Each end coil of a three-phase transformer, 60 Hz and 5 V a turn, surrounds an upright core leg that carries its flux between two yokes, 85 high and 150 deep, which lie 240 apart. The coil's former has a bore of 89 x 154 and is held by wedges 2 thick on all four sides; it is slipped over the leg from above before the upper yoke is fitted. The core is potted in a closed case, so its loss has to stay low; the same leg should serve at the left and the right end, 600 a year.

The bore less its wedges leaves 85 x 150 for steel, and the leg fills it. At 95.5% stacking that gives 5/(4.44 × 60 × 0.085 × 0.150 × 0.955) = 1.54 T, which suits grain-oriented steel. It is sheared from 0.23 strip, with the grain along the leg, to keep eddy currents and loss small.

Both ends are mitred at 45°, so the flux passes into the yoke without a long run across the grain. Packets of two sheets alternate between two lengths, 390 and 410 along the outer edge, and 220 and 260 along the window. This moves the joint by 20 along the leg from packet to packet, so that flux can step round each gap through the neighbouring steel. Packets 10 thick would be quicker to stack, but each would hold 10 × 0.955/0.23 = 42 sheets, and flux from its middle would have to cross some 20 of them and their coatings. Much of it would jump the gap instead, and what did cross would drive eddy currents in the flat of the sheets, so the joints would miss the low loss that is asked. In packets of two, all but the two outermost sheets of the stack lie right against one of the other length. The yokes and the centre leg have to alternate in the same packets of two, with the yokes long where the legs are short; this is asked of their designers.

There are 150 × 0.955/(2 × 0.23) = 311 packets. Being odd, the number makes the stack alike from front and back, so the leg can be turned round to serve at the other end.

The model, in CadQuery:

```python
"""Core outer leg."""

import cadquery as cq

PACKETS = 311  # of two sheets each
CORE_LAP = 10
LEG_W = 85
STACK = 150
WINDOW_H = 240
CORE_H = WINDOW_H + 2 * LEG_W


def core_stack(halves, middle):
    """Packets of two outlines in turn; each outline is given up to the plane in the middle."""
    packet = STACK / PACKETS
    stack = cq.Workplane("YZ")
    for k in range(PACKETS):
        stack = stack.add(
            cq.Workplane("YZ")
            .workplane(offset=k * packet - STACK / 2)
            .polyline(halves[k % 2])
            .close()
            .extrude(packet)
        )
    # so many packets are fused at once, which is quicker than one by one
    return stack.combine().mirror(middle, union=True)


end, window, half = CORE_H / 2, WINDOW_H / 2, LEG_W / 2
short = [(-half, 0), (half, 0), (half, end - CORE_LAP), (-half, window - CORE_LAP)]
long = [(-half, 0), (half, 0), (half, end), (half - CORE_LAP, end), (-half, window + CORE_LAP)]

result = core_stack([short, long], "XY")
```
